A pallet truck's lifting links swing on 20 mm pins. One end of each pin sits in a chassis side plate; this part holds the other end, whose 20.04 mm seat is pressed in so that the pin can't turn. Taking the pin's axis as datum, the only structure to hang from is the flat underside of a steel ledge, 160 mm above, running from 99 mm behind the pin to 175 mm ahead of it and reaching 45 mm out from the side plate. The side plate's face must stay 30 mm away, since a link 28 mm wide over its bushes turns between. At the upper pins, a 45 mm tube that joins the left and right links also swings past behind this part, and comes within 31 mm of the vertical plane through the pin's axis. Worst loads on this end, with 1,500 kg on the forks, are about 4 kN upward and, in another position, 1.2 kN fore and aft. The truck works indoors. We need 800 a year.

The fore-and-aft force decides the shape, because it acts 160 mm below the root. I make the lug a 10 mm S235 plate that widens from about 52 mm at the pin to 67 mm at the ledge. There the bending stress is 1,200 × 160/(10 × 67²/6) = 26 MPa, which leaves the weld lightly loaded. The upward 4 kN bears on the hole at 4,000/(20 × 10) = 20 MPa.

At 800 a year a laser-cut profile needs no tooling and no bending. The lower corners are rounded at 21 and 24 mm, round the pin. The rear edge runs straight up, 22 mm behind the pin's axis, and so clears the swinging tube by 9 mm. The 20 mm hole is reamed to H7, which grips the pin's seat by 0.02 to 0.04 mm. This is done after welding, in one pass with the side plate, since welding would otherwise leave the two holes out of line and the pin would bind.

The part in build123d (millimetres):

```python
"""Link lug."""

from build123d import *

PLATE = 10
LEDGE_T = 20
LEDGE_Z = 335
PIN_D = 20
CRANK_PIVOT = (135, 155)


def outline(*corners):
    """A closed outline through corners (u, v) or (u, v, radius)."""
    with BuildSketch() as shape:
        Polygon(*[c[:2] for c in corners], align=None)
        for corner in corners:
            if len(corner) > 2:
                fillet(shape.vertices().sort_by_distance(corner[:2])[0], corner[2])
    return shape.sketch


def holes(diameter, *centres):
    """Round holes in the open sketch."""
    with Locations(*centres):
        Circle(diameter / 2, mode=Mode.SUBTRACT)


top = LEDGE_Z - LEDGE_T - CRANK_PIVOT[1]
with BuildPart() as lug:
    with BuildSketch(Plane.XZ):
        add(outline((-22, -26, 21), (27, -26, 24), (45, top), (-22, top)))
        holes(PIN_D, (0, 0))
    extrude(amount=PLATE / 2, both=True)

result = lug.part
```
